A drone's upper shell needs a fixing under its nose, reached by one screw from below.

Datum: the seam between the shells, on the vertical line through the screw's place.

1. The upper shell's inner face is about 66 mm above the datum and curved. The part is bonded to it.
2. The lower shell's inner face is about 48 mm below and slopes by about 13 degrees. The shell is 2 mm thick.
3. An M4 x 10 screw enters square to the lower shell's skin, into a melt-in insert 5 mm across and 6 mm long. It is undone for service.
4. Two frame plates end 14 mm behind the line, up to 27 mm above the datum. Do not touch them.
5. The part only holds the shell's front down. It carries no flight load.
6. Outdoor use; 200 a year.

Both ends must follow curved skins, and only 200 are needed, so I print it in PA12, which also takes a melt-in insert.

The shank is 14 mm across. The hole leans back by 13 degrees, so the wall round the insert thins from 4 mm at its mouth to 2.7 mm at its inner end, which is still enough for this insert. The shank stands 7 mm from the frame plates. Above them, from 40 mm over the seam, it flares to a foot more than 30 mm wide, because the glue joint to the upper shell has to take the screw's pull.

The top face copies the upper shell with 0.1 mm for glue. The lower end copies the other shell with 0.4 mm of play, so the shells can close at their seam before the screw pulls tight. The 4.6 mm hole stands square to the sloping skin and is deeper than the insert, which leaves room for the screw's tip. In a hole as wide as the insert, 5 mm, the knurls would find no plastic to melt into and the screw could pull the insert out. At 4.6 mm they sink 0.2 mm into the wall all round, and the hole still clears the screw's 4 mm tip.

CAD program (CadQuery, mm):

```python
"""Dome post, between the upper shell (dome) and the lower one (belly).

The brief's datum is at x = 0, y = -182, z = 660; z is up and the nose points to -y.
"""

import math
import cadquery as cq

ARM_Z = 660
GLUE_LINE = 0.1
SHELL_WALL = 2
SHELL_DRAFT = 3
EAVE_R = 6
BELLY_Z = 605
KEEL = (0.58, 0.71)  # the flat of the belly against the eave: along the middle, along the corners
ROOF = [(-234, 712, (75, 708), (83, 702), (173, -180, 688)),
        (-195, 725, (87, 718), (95, 711), (190, -158, 691)),
        (-135, 739, (103, 729), (112, 721), (184, -120, 703)),
        (-80, 748, (120, 735), (130, 726), (182, -75, 703)),
        (-50, 752, (126, 737), (136, 727), (187, -40, 705)),
        (0, 758, (121, 742), (139, 727), (196, 0, 709)),
        (60, 761, (113, 745), (141, 724), (183, 60, 705)),
        (130, 759, (103, 745), (141, 717), (184, 120, 702)),
        (195, 753, (94, 743), (138, 710), (190, 158, 696)),
        (234, 746, (86, 740), (134, 706), (173, 180, 693))]
BLOCK_PLAY = 0.4
DOME_POST_Y, DOME_POST_D, DOME_POST_FOOT = -182, 14, (40, 700, 735)
X, Z = cq.Vector(1, 0, 0), cq.Vector(0, 0, 1)


def spans(line):
    """The quadratic arcs that round every inner corner of a control line."""
    joints = [line[0], *((a + b) * 0.5 for a, b in zip(line[1:-2], line[2:-1])), line[-1]]
    return list(zip(joints, line[1:-1], joints[1:]))


def heading(line, k):
    return sum(((line[i + 1] - line[i]).normalized() for i in (k - 1, k) if 0 <= i < len(line) - 1), cq.Vector())


def roof_cage(wall):
    cage = []
    for y, crown, (band_x, band_z), (foot_x, foot_z), (eave_x, eave_y, eave_z) in ROOF:
        half = [(band_x * 0.4, crown), (band_x - 5, band_z + (crown - band_z) / 9), (band_x, band_z), (foot_x, foot_z), (foot_x + 5, foot_z - 1),
                ((foot_x + eave_x) / 2 + 5, foot_z * 0.6 + eave_z * 0.4), (eave_x, eave_z)]
        cage.append([cq.Vector(x, y + (eave_y - y) * (x / eave_x) ** 2, z) for x, z in (*((-x, z) for x, z in half[::-1]), *half)])
    columns = list(zip(*cage))
    return [[p - heading(row, j).cross(heading(columns[j], i)).normalized() * wall for j, p in enumerate(row)] for i, row in enumerate(cage)]


def middle_arcs(sections):
    """The control points of the patch that starts at x = 0 and runs to +x."""
    return [spans(line)[len(line) // 2 - 1] for line in zip(*sections)]


def dome_nose(wall):
    """The roof of the dome above the post, less the wall."""
    return middle_arcs([spans(column)[0] for column in zip(*roof_cage(wall))])


def belly_nose(wall):
    """The belly under the nose, from the seam to the keel, less the wall."""
    middle, corners = KEEL
    side = roof_cage(0)[0]
    sections = []
    for k, eave in enumerate(side):
        out = heading(side, k).cross(Z).normalized()
        seam = cq.Vector(eave.x, eave.y, ARM_Z) + out * (EAVE_R + (eave.z - ARM_Z) * math.tan(math.radians(SHELL_DRAFT)) - wall)
        keel_y = eave.y * (middle + (corners - middle) * min((eave.x / ROOF[0][-1][0]) ** 2, 1))
        # near the middle the width of the keel follows the eave
        keel = cq.Vector(eave.x * 0.895, keel_y, BELLY_Z + wall)
        run = cq.Vector(keel.x - seam.x, keel.y - seam.y, 0)
        knee = seam + run * 0.1 + Z * ((keel.z - ARM_Z) * 0.65)
        sections.append([seam, knee, keel - run * 0.6, keel])
    return middle_arcs(sections)


def bezier(poles, t):
    """The point at t on a bezier curve."""
    while len(poles) > 1:
        poles = [a * (1 - t) + b * t for a, b in zip(poles, poles[1:])]
    return poles[0]


def skin(arcs, n=20):
    """The patch over the arcs, and its mirror image across x = 0."""
    points = [[bezier([bezier(arc, i / n) for arc in arcs], j / n) for i in range(n + 1)] for j in range(n + 1)]
    face = cq.Face.makeSplineApprox(points, tol=1e-3, minDeg=3, maxDeg=8)
    return [face, face.mirror("YZ")]


def dome_screw_seat():
    """Where the screw under the nose sits on the belly, and its way into the post."""
    line = [arc[0] for arc in belly_nose(0)]
    low, high = 0.0, 1.0
    for _ in range(50):
        t = (low + high) / 2
        if bezier(line, t).y < DOME_POST_Y:
            low = t
        else:
            high = t
    along = bezier(line[1:], t) - bezier(line[:-1], t)
    return bezier(line, t), X.cross(along).normalized()


# Bonded under the dome's nose, it reaches down to the belly and takes the second dome screw
r, (foot, flare, top) = DOME_POST_D / 2, DOME_POST_FOOT
lean = math.atan2(foot / 2 - r, top - flare)
setback = 10 * math.tan(lean / 2)  # the flare starts with a radius of 10
post = (
    cq.Workplane("XZ", origin=(0, DOME_POST_Y, 0))
    .moveTo(0, BELLY_Z)
    .lineTo(r, BELLY_Z)
    .lineTo(r, flare - setback)
    .tangentArcPoint((r + setback * math.sin(lean), flare + setback * math.cos(lean)), relative=False)
    .lineTo(foot / 2, top)
    .lineTo(0, top)
    .close()
    .revolve(360, (0, 0), (0, 1))
)

# Trim both ends to the shells and keep the piece between them
pieces = post.val().split(*skin(dome_nose(SHELL_WALL + GLUE_LINE)), *skin(belly_nose(SHELL_WALL + BLOCK_PLAY)))
post = cq.Workplane(obj=max(pieces.Solids(), key=lambda solid: solid.Volume()))

seat, inward = dome_screw_seat()
screw_hole = cq.Workplane(cq.Plane(origin=seat, xDir=X, normal=inward)).circle(4.6 / 2).extrude(12)
result = post.cut(screw_hole)  # narrower than the 5 mm insert, so that its knurls melt into the wall
```
